To stop before a stair, a mobile robot looks at the floor ahead of each front tyre. This bracket holds one such sensor under the bumper's 2 mm steel shelf.

Datum: a point on the shelf's underside; sizes in mm, along the shelf and square to it.
- Two M3 × 6 screws come down through the shelf, 10 ahead of the datum and 7 to either side. Nobody can reach a nut under it.
- The sensor weighs 25 g. Its head is 20 across and 24 long, with an M12 thread 16 long behind it and a nut 17 across flats. Its lead comes out of the side of the head.
- Its beam points 40° ahead of square to the shelf. The middle of the head's rear face sits about 17 behind and 17 below the datum, so the beam leaves about 2 behind and 35 below.
- The turning tyre comes within 39 behind the datum at 27 below, and within 36 at 55 below.
- Splashes and dust from the tyre.
- 120 a year.

A strip of 2 mm S235 with one 40° bend sets the beam's angle without any adjustment. It is laser cut and bent, then drilled and tapped, and powder coated against the tyre's splashes, with the M3 threads plugged.

The foot is 15 mm long and has two M3 threads, because the screws come from above. Four turns of thread in 2 mm are enough for a 25 g sensor.

The sensor's 12.3 mm hole sits 24 mm down the leg. There the thread's tail ends just under the shelf, with 0.8 mm to spare at its edge; a shorter leg would soon push it against the steel. The leg goes on for 11 mm past the hole's centre, enough to back the 20 mm head, and its tip stays clear of the tyre. A width of 26 mm leaves 3 mm on each side of the head.

The part in build123d (millimetres):

```python
"""Drop sensor bracket. The origin is the datum on the shelf's underside; z points down from the shelf, and y back toward the tyre."""

from functools import cache
from typing import NamedTuple
from build123d import *

SHEET = 2
BEND_R = 2.5
DROP_AHEAD = 40
DROP_FOOT = 15
DROP_LEG = 24
DROP_W = 26
PITCH = {2: 0.4, 2.5: 0.45, 3: 0.5, 4: 0.7, 5: 0.8, 6: 1, 8: 1.25, 12: 1.75}
HERE = Location()
FLIP = Rot(180, 0, 0)


def on_top(z, points):
    return [Pos(x, y, z) for x, y in points]


def lifted(places, by, turn=HERE):
    return [place * Pos(0, 0, by) * turn for place in places]


class Holes(NamedTuple):
    """Like holes; each starts at its place and runs down that place's z."""

    places: list
    d: float
    depth: float
    kind: str = "drill"  # or tap, ream
    blind: bool = False
    sink: float = 0

    @property
    def drill_d(self):
        return round({"drill": self.d, "ream": self.d - 0.1, "tap": self.d - PITCH.get(self.d, 0) + 0.001}[self.kind], 2 if self.d < 3 else 1)

    @property
    def drill_depth(self):
        return self.depth + self.blind * {"drill": 0, "ream": 1, "tap": 3 * PITCH.get(self.d, 0)}[self.kind]


class Fold(NamedTuple):
    """A bent sheet's section in a plane: the corners of one face, with the metal on their left."""

    plane: Plane
    path: list
    t: float = SHEET
    r: float = BEND_R

    @property
    def ways(self):
        return [(Vector(b) - Vector(a)).normalized() for a, b in zip(self.path, self.path[1:])]

    def raised(self, by):
        """The same section, so much further to its left."""
        lefts = [Vector(-way.Y, way.X) for way in self.ways]
        return self._replace(path=[Vector(p) + (a + b) * (by / (1 + a.dot(b))) for p, a, b in zip(self.path, [lefts[0], *lefts], [*lefts, lefts[-1]])])


def rod(d, z0, z1, places=(HERE,), mode=Mode.ADD):
    with Locations(*lifted(places, (z0 + z1) / 2)):
        Cylinder(d / 2, abs(z1 - z0), mode=mode)


def pierce(d, z0, z1, places=(HERE,)):
    rod(d, z0, z1, places, Mode.SUBTRACT)


def drill(*rows):
    for row in rows:
        pierce(row.d, 1, -row.depth - (not row.blind), row.places)
        if row.drill_depth > row.depth:
            pierce(row.drill_d, 0, -row.drill_depth, row.places)
            with Locations(*lifted(row.places, -row.drill_depth - 0.15 * row.drill_d)):
                Cone(0, row.drill_d / 2, 0.3 * row.drill_d, mode=Mode.SUBTRACT)
        if row.sink:
            with Locations(*lifted(row.places, 0.3)):
                Cone(row.d / 2 - 0.1, row.sink / 2 + 0.3, (row.sink - row.d) / 2 + 0.4, align=(Align.CENTER, Align.CENTER, Align.MAX), mode=Mode.SUBTRACT)


def bent(fold, start, end):
    ways, near, far = fold.ways, fold.raised(0).path, fold.raised(fold.t).path
    with BuildSketch(fold.plane.offset(start)) as sketch:
        with BuildLine():
            Polyline(*near, *far[::-1], close=True)
        make_face()
        for a, b, p, q in zip(ways, ways[1:], near[1:], far[1:]):
            inside, outside = (q, p) if a.cross(b).Z > 0 else (p, q)
            fillet(sketch.vertices().sort_by_distance(inside)[0], fold.r)
            fillet(sketch.vertices().sort_by_distance(outside)[0], fold.r + fold.t)
    extrude(sketch.sketch, end - start, dir=fold.plane.z_dir)


DROP_SLANT, DROP_SCREWS = Rot(DROP_AHEAD, 0, 0), on_top(0, [(x, 5 - DROP_FOOT) for x in (-7, 7)])
DROP_BRACKET = Fold(Plane.YZ, [(-DROP_FOOT, 0), (0, 0), tuple((DROP_SLANT * Pos(0, DROP_LEG + 11)).position)[1:]])
DROP_FACE, DROP_BRACKET_HOLES = DROP_SLANT * Pos(0, DROP_LEG, SHEET), [Holes(lifted(DROP_SCREWS, 0, FLIP), 3, SHEET, "tap")]


@cache
def make_drop_bracket():
    with BuildPart() as part:
        bent(DROP_BRACKET, -DROP_W / 2, DROP_W / 2)
        drill(Holes([DROP_FACE], 12.3, SHEET), *DROP_BRACKET_HOLES)
    return part.part


result = make_drop_bracket()
```
